Design the top end of a fixed wheel leg for a 270 kg outdoor robot. A vertical steel tube, 45 mm in diameter, is welded under it; with the tube's axis as datum, the wheel runs 52 mm to the side, towards +y. Above is a flat steel deck with M8 threads at x ±46, y -14 and 32. On bad ground one wheel may carry half the cart, 1.3 kN upwards. The leg should come off for repair. Road spray and stones reach it, and 90 are needed a year.

The wheel pushes up 52 mm beside the tube, which tries to lever the leg off the deck. I let the plate run 46 mm towards the wheel and only 28 the other way. The push then acts just 6 mm outside the plate's edge: 1,300 × 6 = 7.8 N m, and the far screws feel only about 60 N each. The deck takes the rest in plain contact.

Thickness follows from the same edge. Between the tube's wall and the edge are 23.5 mm, and the edge carries the wheel's load plus the screws' pull, about 1.45 kN. That bends the plate with 34 N m over its 120 mm width. At 6 mm thick that is about 47 MPa in S235.

What remains is a 120 x 74 mm rectangle with 6 mm corners and four 9 mm holes, laser cut flat. Mild steel welds to the tube, and the finished leg is powder coated in one go.

The part in OpenSCAD (millimetres):

```openscad
// Leg plate.

$fn = 96;

CLEAR_M8 = 9;
PLATE = 6;
LEG_BOLTS = [for (x = [-46, 46], y = [-14, 32]) [x, y]];
eps = 0.01;

// A block between limits; its edges along Z are rounded.
module block(xs, ys, zs, r) {
    translate([xs[0], ys[0], zs[0]])
        linear_extrude(zs[1] - zs[0])
            offset(r) offset(delta = -r)
                square([xs[1] - xs[0], ys[1] - ys[0]]);
}

module holes(places, d, depth) {
    for (p = places)
        translate([p[0], p[1], -eps])
            cylinder(d = d, h = depth + 2 * eps);
}

difference() {
    block([-60, 60], [-28, 46], [0, PLATE], 6);
    holes(LEG_BOLTS, CLEAR_M8, PLATE);
}
```
